Please design the stator core for our coolant pump's motor. It is three-phase, two-pole, 60 Hz, and gives 2.6 N m.

Take the core's lower end face as datum. The rotor inside is 55.3 mm in diameter and 90 mm long, level with your core, and needs 0.35 mm of air gap. Outside is an aluminium frame with a 106 mm bore. A shoulder in it, 104 mm across, meets the datum face. Frame and core get hot together, and the core must not turn even if the frame lets go. For that there is an M4 set screw through the frame on the terminal-box side, 27 mm above the datum, whose tip stops 51.5 mm from the axis.

The coils are 0.63 mm enamelled wire, put in from the bore with slot paper and wedges. Yearly need: 8,000, one per pump.

Stamped 0.5 mm sheets of M400-50A keep eddy losses down at 60 Hz; 180 of them, interlocked, make the 90 mm length.

There are 24 slots, four for each phase and pole. Each widens from about 4.5 to 7.2 mm over its 12.5 mm depth, so the teeth between stay about 3.3 mm wide and carry the flux evenly. With only two poles, half of a pole's flux returns through each side of the ring behind the slots, so I leave at least 10 mm there. Openings of 2.2 mm pass the 0.63 mm wire, and the lips beside them hold the wedges. Slot corners are rounded to 1.5 mm to spare the paper.

The outside is ground to 106.09 mm, for 0.09 mm of grip in the frame. Aluminium outgrows steel by about 0.001 mm per kelvin here, so the grip is gone after some 90 K. A groove 6 mm wide and 1.5 mm deep then takes the set screw, at 2.6 / 0.052 = 50 N. It runs the full length because all sheets are alike.

The model, in build123d:

```python
"""Stator core."""

from build123d import *

STATOR_D = 106
STATOR_BORE = 56
CORE_H = 90
SLOTS = 24
STATOR_GRIP = 0.09
LOCK_W = 6
LOCK_R = STATOR_D / 2 - 1.5
CUT = Mode.SUBTRACT


def stator_slots():
    bore = STATOR_BORE / 2
    with BuildSketch() as s:
        with PolarLocations(bore, SLOTS):
            Polygon((1, -2.1), (13.5, -3.8), (13.5, 3.8), (1, 2.1), align=None)
        fillet(s.vertices(), 1.5)
    return s.sketch


stock = 0

with BuildPart() as p:
    with BuildSketch():
        Circle((STATOR_D + STATOR_GRIP + stock) / 2)
        Circle(STATOR_BORE / 2, mode=CUT)
        add(stator_slots(), mode=CUT)
        with PolarLocations(STATOR_BORE / 2, SLOTS):
            Rectangle(4, 2.2, mode=CUT)
        with Locations((0, -LOCK_R - 2)):
            RectangleRounded(LOCK_W, 4, 0.3, mode=CUT)
    extrude(amount=CORE_H)

result = p.part
```
